Front body of an underwater camera housing. It holds 6 bar of seawater off the camera and carries its controls. 400 a year; our moulding stops at 4.5 mm walls.

Millimetres (x,y,z): right, forward from the back's outer face, up from the ground.
- Leaks must show.
- Camera and arms need 145 clear width, z 43–130.
- Back: seats at y=17; 197 wide, z 10–175; 4 mm O-ring round its 5 mm spigot; three latches, top (x=-16) and sides (z=49), each on two M3 screws at y=48 and 64.
- Port: spigot 93.8, flange 107×3, seat (-16,130,83); four M4 lock screws at 45°, radius 66; pins 6×2, radius 79.
- M10×1 glands: (48.5,96,148), (-61.7,63,160.5) leaning 14° left, (-91.5,102.8,123), (89.5,50,135), (90,91,130), (93.2,112,104); the last is the shutter's, kept from turning by two flats 8.7 apart that face fore and aft, the front one tipped 9° up.
- Vacuum valve, M10×1: (-94,96,75.5).
- M6×0.75 button sleeves, z=148: (19,81), (30.2,81), (41.4,81), (52.6,81), (33,99).
- Floor, M5: camera base (-16,63.5), (-16,88); tray (±40,68).
- Accessory mount, M3: (-16,99.5), (-16,116.5), z=170.5.
- Zoom gear, M3: (-57,120.5,123).

Leaks must show, so the body is clear polycarbonate. A 4.5 mm moulded wall would see about 115 MPa on the side panel (0.36 x 0.6 x 104²/4.5²), and the material yields near 62. I mill it from a block, then anneal and polish it.

The basic wall is 9.5 mm. Past the rim, sides and floor grow to 15 mm, so latch and tray screws get blind threads and open no leak path. The camera base's screws do pass through the floor, and each has a seat for an O-ring.

The rim has a rebate 2.8 mm deep for the 4 mm ring, inside a 4.5 mm land that takes the back's load. The port's 94 mm bore has a 2 mm lead-in for its ring.

A flat ring cannot seal on a curved wall, so the upright top controls get a milled deck at z=148, the leaning gland and side fittings 20 mm spot faces. Inside corners are round for the cutters.

CAD program (CadQuery, mm):

```python
"""Shell."""

import math
import cadquery as cq

SEAM = 17
BAND = 32
INNER_FRONT = 120.5
FRONT = 134
WALL = 9.5
FLOOR, WAIST, SHOULDER, PEAK = 10, 88, 152, 175
HALF_FLOOR, HALF_WAIST, HALF_SHOULDER, HALF_PEAK, HALF_HUMP = 90.5, 100, 92.5, 20, 29
LENS_X, LENS_Z = -16, 83
TAPER, FRONT_EDGE = 2.5, 8
RAMPS, RAMP_LEAD = [(BAND, 0, 0), (46, 0.5, 0), (60, 1, 0), (76, 1, 0), (90, 1, 0.5), (104, 1, 1)], 3.2  # the roof falls to a deck, first right of the hump and then left of it
CORNER_R, FLOOR_R = 11.5, 4  # such shells are moulded, but this shop moulds PC only to 4.5 thick: it is milled, with round inside corners, and polished
PAD = 5.5  # past the rim, the floor, the sides and the peak thicken inward for their threads
REBATE_IN = 4.5
REBATE_DEEP = 2.8
PORT_D, PORT_FACE, FLANGE_D, FLANGE_T = 94, 130, 107, 3
PORT_LEAD = 2
LOCK_ANGLES = (45, 135, 225, 315)
LOCK_SCREW_R = 66
LOCK_W = 14
POST_X = 13
CATCH_D = 6
CATCH_DEEP = 2
TOP_BUTTONS = [*[(19 + 11.2 * i, 81) for i in range(4)], (33, 99)]
SLEEVE_M = 6
DECK = 148
GLAND_M = 10
GLAND_H = 6.2
STEP_H = 1.2
NECK_D = 8.6
SPOT_D = 20
PLAIN_D = 10.1
NUT_SEAT = 17
BACK_DIALS = [(-55.5, 136), (19, 135.5), (48, 59.5)]
MAIN_DIAL, MODE_DIAL, MODE_LEAN, ZOOM = (48.5, 96, DECK), (-61.7, 63, 160.5), 14, (-91.5, 102.8, 123)
GEAR_X = -57
LEVERS = [(89.5, 50, 135), (90, 91, 130), (93.2, 112, 104)]  # each seat is sunk until it is whole round its O-ring
NOTCH_W = 3.3
PIN_D = 2
KEY_AF = 8.7
KEY_R = 2.6
SWING = 2 * math.degrees(math.asin(NOTCH_W / NECK_D) - math.asin(PIN_D / NECK_D))
VALVE = (-94, 96, 75.5)
LATCH_Z = 49
PIVOT_X = -4
LATCH_SCREWS = (-12, -28)
BASE_SCREW_Y = (63.5, 88)
BASE_SINK_D, BASE_SINK, BASE_SEAL_D, BASE_HOLE = 12.5, 3, 8.8, 5.1
MOUNT_Y = 108
MOUNT_Z = 170.5
MOUNT_SCREW_Y = 8.5
TRAY_Y = 58
TRAY_SCREW_X = 40
TRAY_SCREW_Y = 10


def tan(degrees):
    return math.tan(math.radians(degrees))


def seat(origin, out, x_dir):
    """A place on a wall, with z pointing out of it."""
    return cq.Location(cq.Plane(origin, x_dir, out))


def on_back(x, z, y=0):
    return seat((x, y, z), (0, -1, 0), (1, 0, 0))


def pos(x, y, z):
    return cq.Location((x, y, z))


def up(z):
    return pos(0, 0, z)


def spin(angle):
    return cq.Location((0, 0, 0), (0, 0, 1), angle)


def lean(angle):
    return cq.Location((0, 0, 0), (0, 1, 0), angle)


FLIP = cq.Location((0, 0, 0), (1, 0, 0), 180)
SIDE_SLOPE = (HALF_WAIST - HALF_FLOOR) / (WAIST - FLOOR)
EDGES = [seat((LENS_X, SEAM, PEAK), (0, 0, 1), (0, -1, 0)),
         *[seat((s * (HALF_FLOOR + (LATCH_Z - FLOOR) * SIDE_SLOPE), SEAM, LATCH_Z), (s, 0, -SIDE_SLOPE), (0, -1, 0)) for s in (-1, 1)]]
LATCHES = [edge * pos(SEAM - BAND, 0, 0) * lean(-TAPER) * pos(PIVOT_X, 0, 0) for edge in EDGES]
LATCH_HOLES = [at * pos(x, 0, 0) for at in LATCHES for x in LATCH_SCREWS]
PORT = seat((LENS_X, PORT_FACE, LENS_Z), (0, 1, 0), (1, 0, 0))
LOCKS = [PORT * spin(a) * pos(LOCK_SCREW_R, 0, FLANGE_T) for a in LOCK_ANGLES]
CATCHES = [at * pos(POST_X, 0, 0) for at in LOCKS]
SLEEVES = [pos(x, y, DECK) for x, y in TOP_BUTTONS]
DIALS = [*[on_back(x, z, GLAND_H) * spin(-90) for x, z in BACK_DIALS], pos(*MAIN_DIAL) * spin(90),
         pos(*MODE_DIAL) * lean(-MODE_LEAN) * spin(90), seat(ZOOM, (-1, 0, 0), (0, -1, 0))]
SIDES = [seat(at, (1, 0, 0), (0, 1, 0)) for at in LEVERS]
LEVER_SHAFTS = [at * spin(a) for at, a in zip(SIDES, (-10, 90, -90))]
SHUTTER = LEVER_SHAFTS[2]
SHUTTER_GLAND = SHUTTER * spin(SWING / 2)
GEAR_HOLE = on_back(GEAR_X, ZOOM[2], INNER_FRONT)
VALVE_SEAT = seat(VALVE, (-1, 0, 0), (0, -1, 0))
NUTTED = [(DIALS[3], 8), (SIDES[2], 11.2), (VALVE_SEAT, 13.2)]  # with the wall that each nut clamps
TAPPED = DIALS[4:] + SIDES[:2]  # these have no room for a nut, and are screwed into the thickened wall
BASE_HOLES = [pos(LENS_X, y, FLOOR) * FLIP for y in BASE_SCREW_Y]
MOUNT = pos(LENS_X, MOUNT_Y, MOUNT_Z)
MOUNT_HOLES = [MOUNT * pos(0, y, 0) for y in (-MOUNT_SCREW_Y, MOUNT_SCREW_Y)]
TRAY_HOLES = [pos(x, TRAY_Y + TRAY_SCREW_Y, FLOOR) * FLIP for x in (-TRAY_SCREW_X, TRAY_SCREW_X)]
FLATS, FLAT_R = [(pos(36.5, 90.5, DECK), 47, 33), (MOUNT, 44, 32)], 7  # seats for the top controls and the top mount
SHELL_TAPS = [(LATCH_HOLES, 3, 8.5), ([GEAR_HOLE], 3, 9), (MOUNT_HOLES, 3, 7.5), (LOCKS, 4, 10.7), (TRAY_HOLES, 5, 12.4)]  # blind: thread, depth


def tidy(body):
    """Merges the faces that continue each other, where the kernel can join their edges."""
    try:
        return body.clean()
    except Exception:
        return body


def cut(body, *tools):
    for tool in tools:
        body = body.cut(tool, clean=False)
    return tidy(body)


def holes(body, places, *steps):
    """Holes sunk from the places, each step a diameter and a depth."""
    for d, deep in steps:
        body = cut(body, *[cq.Workplane(cq.Plane(at)).circle(d / 2).extrude(-deep) for at in places])
    return body


def lead_in(body, at, d, deep, angle=45):
    """Chamfers the mouth of a hole."""
    return cut(body, cq.Solid.makeCone(d / 2, d / 2 + deep * tan(angle), deep).moved(at * up(-deep)))


def shape(*corners):
    """A face through corners (x, y, radius)."""
    face = cq.Face.makeFromWires(cq.Wire.makePolygon([cq.Vector(x, y, 0) for x, y, _ in corners], close=True))
    for x, y, r in corners:
        corner = min(face.Vertices(), key=lambda v: (v.Center() - cq.Vector(x, y, 0)).Length)
        face = face.fillet2D(r, [corner])
    return face


def outline(inset=0, floor=None, right_deck=0, left_deck=0, pad=0):
    """The case seen from behind. The roof on each side goes from one slope (0) to a deck beside the hump (1)."""
    def roof(s, deck):
        top = LENS_X + s * HALF_PEAK
        knee = cq.Vector(top + 0.3 * (s * HALF_SHOULDER - top), PEAK - 0.3 * (PEAK - SHOULDER) - 0.2 - 1.2 * pad, 0)
        knee += (cq.Vector(LENS_X + s * HALF_HUMP, SHOULDER, 0) - knee) * deck
        return [(top + 2 * s * deck, PEAK - pad, 21.5 - 5.5 * deck), (knee.x, knee.y, -14 if deck else -60 if pad else -1200)]
    low = FLOOR if floor is None else floor - inset
    side = [(HALF_FLOOR + (low - FLOOR) * SIDE_SLOPE - pad, low, 22), (HALF_WAIST - pad, WAIST, 200), (HALF_SHOULDER - pad, SHOULDER, 21.5)]
    corners = [*side, *roof(1, right_deck)[::-1], *roof(-1, left_deck), *[(-x, z, r) for x, z, r in side[::-1]]]
    inward = [cq.Vector(a[1] - b[1], b[0] - a[0], 0).normalized() for a, b in zip(corners, corners[1:] + corners[:1])]
    moves = [(a + b) * (inset / (1 + a.dot(b))) for a, b in zip(inward[-1:] + inward, inward)]
    return shape(*[(x + m.x, z + m.y, max(r - inset, CORNER_R) if r > 0 else -r) for (x, z, r), m in zip(corners, moves)])


def hull(inside=False):
    """The shell's tapered body, or the room inside it."""
    front = INNER_FRONT if inside else FRONT
    sections = []
    for y, *decks in [(SEAM, 0, 0), *[(y - inside * RAMP_LEAD, *decks) for y, *decks in RAMPS], (front, 1, 1)]:
        run, pad = max(y - BAND + inside * RAMP_LEAD, 0), PAD * inside * (y > BAND)
        section = outline(inside * WALL + run * tan(TAPER), FLOOR + inside * WALL + pad, *decks, pad)
        sections.append(section.moved(on_back(0, 0, y)).outerWire())
    body = tidy(cq.Solid.makeLoft(sections, True))
    rim = [edge for edge in body.Edges() if abs(edge.Center().y - front) < 1e-4]  # in their order round the body
    return tidy(cq.Workplane(obj=body.fillet(FLOOR_R if inside else FRONT_EDGE, rim)))


def nut_seats():
    """Flats on the inside of the wall: each a section, and the y up to which it runs."""
    half = NUT_SEAT / 2 + CORNER_R
    for at, wall in NUTTED:
        inner = cq.Plane(at * up(-wall))
        middle, out = inner.origin, inner.zDir
        section = shape((0, -half, CORNER_R), (0, half, CORNER_R), (-24, half, CORNER_R), (-24, -half, CORNER_R))
        yield section.moved(seat((middle.x, BAND, middle.z), (0, 1, 0), out)), middle.y + NUT_SEAT / 2


def keyed_hole():
    """Takes the shutter gland by its two flats."""
    return (
        cq.Workplane(cq.Plane(SHUTTER_GLAND))
        .rect(PLAIN_D + 0.1, KEY_AF + 0.1)
        .extrude(-16)
        .edges("|X")
        .fillet(KEY_R)
    )


spot_faced = DIALS[4:] + SIDES + [VALVE_SEAT]
shell = cut(hull(), hull(True))
rebate = outline(REBATE_IN).moved(on_back(0, 0, SEAM))
shell = cut(shell, cq.Solid.extrudeLinear(rebate, cq.Vector(0, REBATE_DEEP, 0)))
shell = holes(shell, [PORT * up(5)], (FLANGE_D + 0.4, 5), (PORT_D, 15))
shell = lead_in(shell, PORT, PORT_D, PORT_LEAD, 30)
shell = cut(shell, *[cq.Workplane(cq.Plane(at)).box(80, LOCK_W + 0.4, 2, centered=(True, True, False)) for at in LOCKS])
shell = holes(shell, CATCHES, (CATCH_D + 0.2, CATCH_DEEP + 0.5))
for at, *size in FLATS:
    shell = cut(shell, cq.Workplane(cq.Plane(at)).rect(*size).extrude(20).edges("|Z").fillet(FLAT_R))
shell = holes(shell, [at * up(8) for at in spot_faced], (SPOT_D, 8))
for face, y in nut_seats():
    shell = cut(shell, cq.Solid.extrudeLinear(face, cq.Vector(0, y - BAND, 0)))
shell = holes(shell, TAPPED, (GLAND_M, 20))
shell = holes(shell, [DIALS[3], VALVE_SEAT], (PLAIN_D, 16))
shell = cut(shell, keyed_hole())
shell = holes(shell, BASE_HOLES, (BASE_SINK_D, BASE_SINK), (BASE_SEAL_D, BASE_SINK + STEP_H), (BASE_HOLE, WALL + PAD + 1))
shell = holes(shell, SLEEVES, (SLEEVE_M, 11))
for places, *size in SHELL_TAPS:
    shell = holes(shell, places, size)

result = shell
```
